At the top and bottom of a transformer's inner winding, something must hold the end turns back from the iron yokes.

- Space: a ring between the former, 52.5 x 92.5 mm outside with 1.6 mm corners, and the winding's outline, 70.5 x 114 mm with 12 mm corners.
- The winding has six layers with paper between them, the full 72.4 mm height of the coil. Each layer has 28 turns of wire 2.12 mm wide over its enamel, plus one turn's width for the crossing.
- Surface path from copper to core: 4 mm at least. The former's end adds 1 mm to it, because 1 mm pressboard liners lie between the coil's ends and the yokes, and the path has to go round by the core's middle leg.
- At the top, four leads of 3 mm diameter come up, centred 2, 7.5, 13.5 and 19 mm right of the middle, and 48.25, 56.75, 56.75 and 53.75 mm in front of it.
- Varnish must drain out at the bottom.
- 105 °C; 4,000 a year, top and bottom alike.

Six layers each need an edge stop at the moment they are wound, so the margin is built up with them: adhesive pressboard strip, stuck along the edge of each layer's paper. It needs no tool and follows the winding's shape, however much it bows.

The height is 3 mm. With the former's 1 mm that gives the 4 mm surface path. Two margins leave 72.4 − 6 = 66.4 mm for the turns, which need 29 x 2.12 = 61.5 mm. A much higher strip would cost a turn per layer.

The leads pass through 4 mm gaps, each 1 mm wider than its lead. The two outermost break out through the ring's edge as notches, since those leads run up the outside of the last layer. The bottom ring has the same gaps, and there they drain the varnish, so one pattern serves both ends.

The part in FreeCAD (millimetres):

```python
"""Primary margin. Strips stuck on the edge of each layer paper keep the end turns off the yoke. Gaps pass the leads above, and drain the varnish below."""

import FreeCAD as App
import Part
from FreeCAD import Vector

CORE_W = 150
LEG = CORE_W / 6  # outer legs, yokes and the width of a window
TONGUE = 2 * LEG
STACK = 90
PRIMARY_BUILD = 9
MARGIN = 3
FORMER_T = 1
BORE = (TONGUE + 0.5, STACK + 0.5, 0.6)  # EI bobbin 150
FORMER = (BORE[0] + 2 * FORMER_T, BORE[1] + 2 * FORMER_T, BORE[2] + FORMER_T)
PRIMARY = (FORMER[0] + 2 * PRIMARY_BUILD, 114, 12)  # it bows at the free ends
PRIMARY_LEADS = {"P0": (8, 69, 14, 2), "P190": (9, 67, 22.5, 7.5), "P200": (10, 68, 31, 13.5), "P210": (11, 70, 36, 19)}
LEAD_R, LEAD_HOLE = 1.5, 4  # a lead and its way through the margin


def lead_roots(leads, inside, build):
    """Where each lead meets its turn, about the coil's middle. Start and finish come up through the margin from the first
    and the last layer; the taps lie in the last layer, and their leads run up its outer face."""
    taps = len(leads) - 2
    places = [LEAD_HOLE / 2, *[build + LEAD_R] * taps, build - LEAD_R]
    return {net: (route[-1], -inside - out) for (net, route), out in zip(leads.items(), places)}


PRIMARY_ROOTS = lead_roots(PRIMARY_LEADS, FORMER[1] / 2, PRIMARY_BUILD)


def rounded(size, height):
    width, depth, radius = size
    block = Part.makeBox(width, depth, height, Vector(-width / 2, -depth / 2, -height / 2))
    corners = [e for e in block.Edges if abs(e.CenterOfMass.z) < 1e-6]
    return block.makeFillet(radius, corners)


height = MARGIN
inside = rounded(FORMER, height)
outside = rounded(PRIMARY, height)
leads = PRIMARY_ROOTS.values()

layer = outside.cut(inside)
for x, y in leads:
    hole = Part.makeCylinder(LEAD_HOLE / 2, height, Vector(x, y + LEAD_R - LEAD_HOLE / 2, -height / 2))
    layer = layer.cut(hole)

result = layer
Part.show(result)
```
